- Stiffens the floor of a drone's thin sheet hull, locates the feet of its ribs and spreads the landing gear's loads. One per aircraft, 120 a year.
- Datum: hull centre, nose toward -x, angles from +x.
- The 0.8 mm aluminium skin below is flat out to radius 152.
- Twelve ribs, 1.2 thick, already stand on the skin. They run outward from radius 95, 8.6 mm to each side of axes at 30°, 90°, 150° and so on. The plate comes down over them through a 364 mm hatch.
- M5 gear bolts at (±101, ±100), heads 8.5 across on the plate. Each may pull down with 780 N when one foot lands first.
- Four posts with 6.8 mm spigots at (±86, ±112).
- M3 screws at radius 60, at 60°, 120°, 240° and 300°; a 4 mm drain at the centre.
- A cable gland, 17.3 across its corners, seals on the skin itself at (-110, 0).
- Damp air.

The plate is flat and full of openings, so it is laser-cut from 1.5 mm 5052-H32 and anodised. At 304 mm across it reaches the edge of the floor's flat, and with the skin it makes 2.3 mm under the gear bolts. A bolt head pulling 780 N bears on 33 mm², about 24 MPa.

The ribs stand first, so their slots are open at the rim and the plate can drop over them. They are 1.4 wide for 1.2 mm ribs, which leaves room for adhesive and still sets each rib's place.

A wedge is cut out at nose and tail from x = ±66, with its sides 17 mm from the neighbouring arm axes. The front one lets the gland seal on the skin. Four 38 × 42 windows take out metal where nothing bears. The posts get 7 mm seats, the bolts 5.5 mm holes and the M3 screws 3.4.

The part in build123d (millimetres):

```python
"""Floor plate. Doubles the floor, ties the ribs' feet together and carries the gear."""

import math
from build123d import *

ARMS = 6
FIRST_ARM = 150  # arms 1 and 2 are the red pair at the nose
DRAIN_D = 4  # drain and the barometer's vent, sheltered by the belly plate
RIB_T = 1.2
SHEET_T = 1.5
RIB_GAP = 16  # the arm's leads run between each pair
RIB_FOOT, RIB_TONGUE = 95, 290
FLOOR_PLATE_D = 304
FLOOR_NOTCH_X, FLOOR_NOTCH_RIM = 66, 17  # open at nose and tail; its rim runs so far beside an arm's axis
FLOOR_WINDOW, FLOOR_WINDOW_AT = (38, 42), (39, 82)
GEAR_POST = (86, 112)
POST_SEAT_D = 7
CLAMP_Y, CLAMP_BOLT_X = 100, 15  # a gear bolt's y, and how far it stands outward of its post in x
GLUE = 0.2  # bond gap on a diameter
BOARD_HOLE_R = 60
BOARD_HOLE_ANGLES = (60, 120, 240, 300)
M3_CLEAR = 3.4
M5_CLEAR = 5.5


def sin(angle):
    return math.sin(math.radians(angle))


def cos(angle):
    return math.cos(math.radians(angle))


def polar(radius, angle):
    return radius * cos(angle), radius * sin(angle)


def corners(x, y):
    return [(x, y), (-x, y), (-x, -y), (x, -y)]


POSTS = corners(*GEAR_POST)
BOARD_HOLES = [polar(BOARD_HOLE_R, a) for a in BOARD_HOLE_ANGLES]
GEAR_BOLTS = corners(GEAR_POST[0] + CLAMP_BOLT_X, CLAMP_Y)
RIB_Y = (RIB_GAP + RIB_T) / 2
FLOOR_HOLES = [*((at, M5_CLEAR) for at in GEAR_BOLTS), *((at, M3_CLEAR) for at in BOARD_HOLES), ((0, 0), DRAIN_D)]  # through skin and floor plate

notch = [(x, side * (x * sin(180 / ARMS) - FLOOR_NOTCH_RIM) / cos(180 / ARMS)) for x, side in ((FLOOR_NOTCH_X, -1), (FLOOR_PLATE_D, -1), (FLOOR_PLATE_D, 1), (FLOOR_NOTCH_X, 1))]
with BuildPart() as plate:
    with BuildSketch():
        Circle(FLOOR_PLATE_D / 2)
        with PolarLocations(0, 2):
            Polygon(*notch, align=None, mode=Mode.SUBTRACT)
        with Locations(corners(*FLOOR_WINDOW_AT)):
            RectangleRounded(*FLOOR_WINDOW, 4, mode=Mode.SUBTRACT)
        with PolarLocations(RIB_FOOT - GLUE / 2, ARMS, FIRST_ARM), GridLocations(0, 2 * RIB_Y, 1, 2):
            Rectangle(RIB_TONGUE, RIB_T + GLUE, align=(Align.MIN, Align.CENTER), mode=Mode.SUBTRACT)
    extrude(amount=SHEET_T)
    for place, d in (*FLOOR_HOLES, *((at, POST_SEAT_D) for at in POSTS)):
        with Locations(place):
            Hole(d / 2)

result = plate.part
```
